A saw that cuts plants close to the ground hangs on a horizontal steel plate, 12 mm thick, at the foot of an upright leg; this part stiffens the corner between them. From the corner where the leg's front face meets the plate's top, the saw's axis is 340 mm ahead, and its round housing begins at 272 mm. The underside of a footwell passes 337 mm above the plate. The leg is 100 mm wide, and at its front face the plate is about 160 mm wide. Saw, plate and guard weigh about 30 kg and see jolts of 3 g over rough, muddy ground. With four saws on each of six machines, the yearly need is 24.

A jolt puts 30 × 9.81 × 3 = 0.88 kN on the saw's axis. The bare plate would bear that: 0.88 kN × 340 mm / 3,840 mm³ = 78 MPa. But it would bend by about 2 at the saw each time, and the blade's height over the ground would wander.

A triangular web on the centreline cures that. It runs 230 along the plate, which leaves only 110 of free plate up to the saw's axis and 42 to the housing for a spanner. It rises 250 up the leg, 87 short of the footwell.

I cut it by laser from 10 mm S355. The two sharp tips are cut off to 15 wide, because a thin point would burn away in welding. The stress in the web itself is negligible; its depth gives the stiffness. It is welded to leg and plate and painted with them.

The inner corner is cut off by 15 × 15, because the seam between leg and plate already lies there. A seam 6 wide would hold a square corner about 3 off both faces; the cut passes it by 6, and the web seats on both.

The part in FreeCAD (millimetres):

```python
"""Saw gusset."""

import FreeCAD as App
import Part
from FreeCAD import Vector

corners = [(15, 0), (230, 0), (230, 15), (15, 250), (0, 250), (0, 15)]  # the inner corner clears the seam between leg and plate
thickness = 10

points = [Vector(x, y, 0) for x, y in corners]
outline = Part.Face(Part.makePolygon(points + points[:1]))
piece = outline.extrude(Vector(0, 0, thickness))

result = piece
Part.show(result)
```
